Design the housing in which the drive-side bearing of a conveyor's head shaft slides to tension the belt. It stands on the casing's side wall. Datum: the shaft's nominal axis and the wall's outer face, in mm.

- The shaft is 25 across and enters from the head. It travels 25 toward the head and 20 toward the tail, and passes out through the housing.
- The bearing block is 89 high, with grooves whose floors are 76 apart. It runs on two 10 x 10 guide bars, centred 19.5 from the wall, and bears on them over 51.
- A cap closes the head end, 158 ahead of the axis. A threaded lug for an M12 bolt closes the tail end, 173 behind. The bolt needs oil from above.
- A guard plate lies 43.5 from the wall, with M6 screws 78 ahead of the axis and 28 above and below.
- The gearmotor's shelf stands on the housing. Its 3 mm front plate is welded along the top's outer edge, over 88 to each side of the axis, and two gussets, 65 to each side, tie the top to shelf and wall.
- In a jam the bearing pushes 3,000 N toward the tail and 2,430 N up.
- 200 a year.

Two grooved sides and a flat guard face suit a channel, open to the wall. It is laser-cut from 3 mm S235 and folded twice.

The inside height is 76 for the grooves, 20 for the two bars and 1 of play, so 97 inside and 103 outside. The web's outer face lies 43.5 out, to carry the guard plate. The length of 331 runs from cap to lug.

A slot 34 high, open at the head end, lets the shaft slide in. It ends 37 behind the nominal axis, so the shaft has 4.5 left at full travel. Two 8.75 holes take clinch nuts for the guard, and an 8 mm hole in the top lets oil drip onto the bolt. It is centred 19.5 from the wall, as the bolt is: at 12, a drop from its middle would fall 1.5 beside the thread.

The upward push bends the top between the wall and the shelf's front plate. The web can't hold the top's outer edge here, as the slot cuts it through all along the block; the shelf's weld does. With both edges taken as hinged, and the push spread over the guide bar's width of 10, the top bends with 2,430 / 4 x (40.5 - 10 / 2) = 21,600 N mm. The bar is welded on and spreads the push at 45 degrees, from 51 to 71 along the box. So 21,600 over 71 x 3² / 6 gives 203 MPa, below 235.

The model, in CadQuery:

```python
"""Far take-up box. x runs from its head end, 158 ahead of the shaft's nominal axis, y out from the wall's outer face and z up from the axis."""

import cadquery as cq

PLATE = 3
SHEET = 2
WIDTH = 597
SIDE_Y = WIDTH / 2 - SHEET  # outer face of a side plate
HEAD_X = 285
BOX_X, BOX_L, BOX_H, BOX_Y = 127, 331, 103, 340
BOX_OUT = BOX_Y - SIDE_Y
OIL_HOLE, OIL_HOLE_X, OIL_HOLE_Y = 8, BOX_L - 24, 19.5  # in the top of the box, over the bolt's axis
SLOT_W = 34
TAKE_IN = 20
BACKPLATE_SCREWS = [(-45, 81), (45, 81), (-78, 28), (-78, -28)]  # from the head shaft
CLINCH_HOLE = 8.75


def block(depth, height, r):
    """Block as long as the box, from y = 0 out to depth, with its two outer long edges rounded."""
    return (
        cq.Workplane("YZ")
        .center(depth / 2, 0)
        .rect(depth, height)
        .extrude(BOX_L)
        .edges("|X and >Y")
        .fillet(r)
    )


box = block(BOX_OUT, BOX_H, 2 * PLATE).cut(block(BOX_OUT - PLATE, BOX_H - 2 * PLATE, PLATE))

oil_hole = (
    cq.Workplane("XY", origin=(OIL_HOLE_X, OIL_HOLE_Y, BOX_H / 2))
    .circle(OIL_HOLE / 2)
    .extrude(-PLATE)
)

back_openings = (
    cq.Workplane("XZ", origin=(0, BOX_OUT, 0))
    .slot2D(2 * (HEAD_X + TAKE_IN - BOX_X) + SLOT_W, SLOT_W)
    .pushPoints([(HEAD_X + x - BOX_X, z) for x, z in BACKPLATE_SCREWS[2:]])
    .circle(CLINCH_HOLE / 2)
    .extrude(PLATE)
)

result = box.cut(oil_hole).cut(back_openings)
```
